Please design the plate that ties one column of an overhead loader to a concrete floor. We need 40 a year.

Take the plate's centre as datum, x along the beam and y across it. Two welded feet stand 35 mm above the plate on M20 jacks, and M16 screws pull them down. The column foot's screws are at x ±175, y 140 and 520. The brace foot's are at x ±175, y -520 and -220. The jacks press at x ±175, y 330 and -370. The floor takes M20 anchors, which must be reachable beside the feet; these are 430 mm wide in x.

Worst case is a runaway carriage: 37 kN along x for a few milliseconds, 1.85 m above the plate. It's an indoor workshop with oil on the floor.

The crash moment is 37 × 1.85 = 68 kN·m. Across the 350 mm between jacks and screws that pulls 196 kN, or 49 kN on each of four M16, which 8.8 screws carry.

I use S235 plate, 25 mm thick, laser-cut, drilled in a jig and coated. The thickness gives the M16 threads more than one diameter, so no nuts are needed below. Six 24 mm anchor holes stand at x ±250 and y -600, 0 and 600, clear of the feet. In the crash the plate bears on the floor under the far jacks, 425 mm from the pulled anchors. These three hold 161 kN, about 54 kN each, so the site's concrete has to be checked for that. Between anchors and foot screws the plate bends over 75 mm: 161 kN × 75 mm across 1,236 mm, net of the screw holes, gives about 94 MPa on average. It bends more lengthwise at the middle anchor, which pulls between screws 140 and 220 mm away along y: 54 kN × 140 × 220 / 360 mm is 4.6 kN·m. Across half the plate's width, less the anchor hole, that is about 160 MPa, and S235 of this thickness yields at 225.

The outline is 600 × 1,300 mm, which leaves 50 mm outside the anchors. Corners are chamfered 10 mm.

The model, in CadQuery:

```python
"""Floor plate."""

import cadquery as cq

plate_t = 25
plate_corner = 10
floor_w, floor_l, floor_y = 600, 1300, -295
anchor_d, anchor_edge = 24, 50
foot_w, foot_edge = 430, 40
column_foot_l, column_foot_y = 460, 35
brace_foot_l, brace_foot_y = 380, -665
foot_thread = 16


def pair(span, middle=0):
    return middle - span / 2, middle + span / 2


feet = [
    (x, y)
    for length, middle in ((column_foot_l, column_foot_y), (brace_foot_l, brace_foot_y))
    for x in pair(foot_w - 2 * foot_edge)
    for y in pair(length - 2 * foot_edge, middle - floor_y)
]

plate = (
    cq.Workplane("XY")
    .box(floor_w, floor_l, plate_t, centered=(True, True, False))
    .edges("|Z")
    .chamfer(plate_corner)
    .faces(">Z")
    .workplane(origin=(0, 0, plate_t))
    .rarray(floor_w - 2 * anchor_edge, floor_l / 2 - anchor_edge, 2, 3)
    .hole(anchor_d)
    .faces(">Z")
    .workplane(origin=(0, 0, plate_t))
    .pushPoints(feet)
    .hole(foot_thread)
)

result = plate
```
